A robot vacuum's blower runs at 55,000 rpm and whistles at its outlet. Please design a damper for that outlet.

The outlet is a rectangular mouth, 14 mm wide and 15.4 mm high, in an end face of 17 × 19 mm. The face's two upright edges are rounded by 1 mm, so only 15 mm of its width is flat. Taking the mouth's centre as datum, the air leaves rearward and reaches the vented rear wall of the body some 30 mm on. A gear case passes 13.9 mm to one side; a round screw ear of its cover, 8 mm across, has its middle 14.5 mm to that side and 13.5 mm behind the mouth. On the other a speaker's box stands aslant: 11 mm out from the datum, its face is 8.3 mm behind the mouth. The fan itself floats on soft rings and moves slightly, so the damper must not tie it to the body.

The air has been filtered and is warm. The damper must not choke the flow, and it should add next to nothing to the fan's weight. 200,000 a year.

Foam laid across the mouth would damp the noise but choke the fan. So the air passes through a straight channel, and the foam lines its sides.

The piece is a block of open-cell foam, 22 × 24 mm and 10 mm long, with a 14 × 15 mm hole that matches the mouth. Open cells let the sound into the 4 to 4.5 mm of foam round the channel, where it loses energy.

The block is glued to the mouth's end face, on flat strips 2 mm wide below the mouth and 1.6 mm above it; at each side only 0.5 mm is flat. It clears the gear case's wall by 2.9 mm, but the screw ear by just under 1 mm. One rear edge presses about 1 mm into the speaker's box; the soft foam gives way, but whether it passes on vibration must be tested.

Its shape is the same along its whole length, so it is die cut from 10 mm sheet in one stroke. How much noise it removes must be measured.

The model, in build123d:

```python
"""Muffler. It stands on one end here: the air runs along z, and y is upward in the robot."""

import math
from build123d import *

DRAFT = 0.6
RADIUS = 175
MUFFLER = (22, 24, 10)
FAN_MOUTH = (14, 15)


def outline(*corners):
    """A polygon; a third number rounds that corner, with an arc below RADIUS and a parabola from there on."""
    if sum(a[0] * b[1] - a[1] * b[0] for a, b in zip(corners, corners[1:] + corners[:1])) < 0:
        corners = corners[::-1]
    points, runs = [Vector(c[0], c[1]) for c in corners], []
    for k, corner in enumerate(corners):
        here = points[k]
        back, on = (points[k - 1] - here).normalized(), (points[(k + 1) % len(points)] - here).normalized()
        if len(corner) > 2 and corner[2]:
            half = math.radians(back.get_angle(on)) / 2
            leg, sag = corner[2] / math.tan(half), corner[2] / math.sin(half) - corner[2]
            runs.append([here + back * leg, here + (back + on).normalized() * sag * (corner[2] < RADIUS), here + on * leg])
        else:
            runs.append([here])
    edges = []
    for corner, run, following in zip(corners, runs, runs[1:] + runs[:1]):
        if len(run) > 1:
            edges.append(Edge.make_three_point_arc(*run) if corner[2] < RADIUS else Edge.make_bezier(*run))
        if (following[0] - run[-1]).length > 1e-6:
            edges.append(Edge.make_line(run[-1], following[0]))
    return upward(Face(Wire(edges)))


def upward(face):
    return face if face.normal_at().Z > 0 else -face


def slab(x0, x1, y0, y1, r=0):
    return outline((x0, y0, r), (x1, y0, r), (x1, y1, r), (x0, y1, r))


def tile(w, h, r=0, at=(0, 0), turn=0):
    return Pos(at[0], at[1]) * Rot(0, 0, turn) * slab(-w / 2, w / 2, -h / 2, h / 2, r)


def drafted(face, z0, z1, draft=DRAFT, on=Plane.XY):
    """The face drawn from z0 to z1, narrowing on the way."""
    rise = Vector(0, 0, abs(z1 - z0))
    solid = Solid.extrude_taper(face, rise, draft) if draft else Solid.extrude(face, rise)
    return on * Pos(0, 0, z0) * (solid if z1 > z0 else solid.mirror(Plane.XY))


def pad(faces, z0, z1, draft=DRAFT, on=Plane.XY, mode=Mode.ADD):
    add([drafted(face, z0, z1, draft, on) for face in (faces if isinstance(faces, list) else [faces])], mode=mode)


def pocket(faces, z0, z1, draft=DRAFT, on=Plane.XY):
    pad(faces, z0, z1, draft, on, Mode.SUBTRACT)


with BuildPart() as foam:
    pad(tile(*MUFFLER[:2], 1), 0, MUFFLER[2], 0)
    pocket(tile(*FAN_MOUTH, 1), 0, MUFFLER[2], 0)

result = foam.part
```
